A gimbal's roll motor turns a yoke that holds the camera. This piece joins the motor's face to the yoke's crossbar, and limits the travel. The datum is the roll axis; at mid-travel, x points left and y up.

- Motor face, in front: four M3 screws on a 12 mm radius, at 45° to the axes.
- Crossbar, behind: level, held by two clamps at x ±30 mm, each with M2.5 screws at y ±8.5 mm.
- Stop: a fixed 6 mm round sleeve, parallel to the axis, at x = 3, y = -30 mm. Travel must end against it at 46° each way.
- Load: the yoke and camera overhang forward with 1.2 N m at this piece; allow 3 g.
- Room: at any roll angle, stay below a shelf 36 mm above the axis.
- Needed: 20 a year.

Everything lies in one plane, so this is a flat plate of 6061-T6, cut by laser and anodised.

The overhang twists the plate between motor and clamps. At 3 g each side takes half of 3.6 N m. A strip 24 mm wide and 3 mm thick then sees 3 x 1,800 / (24 x 3²) = 25 MPa in shear. At 1.5 mm it would see 100 MPa and twist eight times as far, which the camera would notice.

The strip is 69 mm long, so 4.5 mm remains beyond the clamp screws. A 34 mm disc surrounds the motor's screws, with an 8 mm hole in its middle.

The lower edge is the stop, so no further piece is needed. It lies 30.15 x cos 46° - 3 = 17.9 mm from the axis and is turned 5.7° to face the sleeve, which makes both ends of the travel equal. At 46° a top corner rises 32 mm, below the shelf.

The model, in CadQuery:

```python
"""Roll plate. Its lower edge meets the stop sleeve at each end of the travel."""

import math
import cadquery as cq

M3_CLEAR, M25_CLEAR = 3.4, 2.9
SPACER_D = 6
CROSS_BORE = 8
GIMBAL_FACE = (12, 4, 45)
CAGE_HUB = 34
BIG_PITCH = 26  # multirotor tube clamps
SMALL_WIDTH, SMALL_PITCH = 22, 17
ROLL_X = -10
ROLL_PLATE_T = 3
ROLL_CLAMPS = (-30, 28)
PLATE_MARGIN = 4.5
PLATE_CORNER = 3
STOP_LUG = 27
YOKE_HUB_X = 30
ROLL_RANGE = (-46, 46)
ROLL_STOP_AT = (BIG_PITCH / 2, ROLL_CLAMPS[0])  # the stop sleeve, measured from an origin 10 mm to the left of the roll axis; adding ROLL_X gives its place from the axis


def polar(radius, angle):
    return radius * math.cos(math.radians(angle)), radius * math.sin(math.radians(angle))


def bolt_circle(radius, count, start=0):
    return [polar(radius, start + k * 360 / count) for k in range(count)]


def clamp_holes(pitch, places):
    """The two screw holes of each clamp along a tube."""
    return [(at, side * pitch / 2) for at in places for side in (-1, 1)]


post = cq.Vector(*ROLL_STOP_AT) + cq.Vector(ROLL_X, 0)
depth = post.Length * math.cos(math.radians(ROLL_RANGE[1])) - SPACER_D / 2

lug = (
    cq.Workplane("XY")
    .center(0, -depth / 2)
    .rect(2 * STOP_LUG, depth)
    .extrude(ROLL_PLATE_T)
    .edges("|Z")
    .fillet(PLATE_CORNER)
    .rotate((0, 0, 0), (0, 0, 1), math.degrees(math.atan2(post.x, -post.y)))
)
hub = cq.Workplane("XY").circle(CAGE_HUB / 2).extrude(ROLL_PLATE_T)

plate = (
    cq.Workplane("XY")
    .rect(2 * (YOKE_HUB_X + PLATE_MARGIN), SMALL_WIDTH + 2)
    .extrude(ROLL_PLATE_T)
    .edges("|Z")
    .fillet(PLATE_CORNER)
    .union(lug)
    .union(hub)
    .faces(">Z")
    .workplane(origin=(0, 0, 0))
    .pushPoints(bolt_circle(*GIMBAL_FACE))
    .hole(M3_CLEAR)
    .pushPoints(clamp_holes(SMALL_PITCH, (-YOKE_HUB_X, YOKE_HUB_X)))
    .hole(M25_CLEAR)
    .pushPoints([(0, 0)])
    .hole(CROSS_BORE)
)

result = plate
```
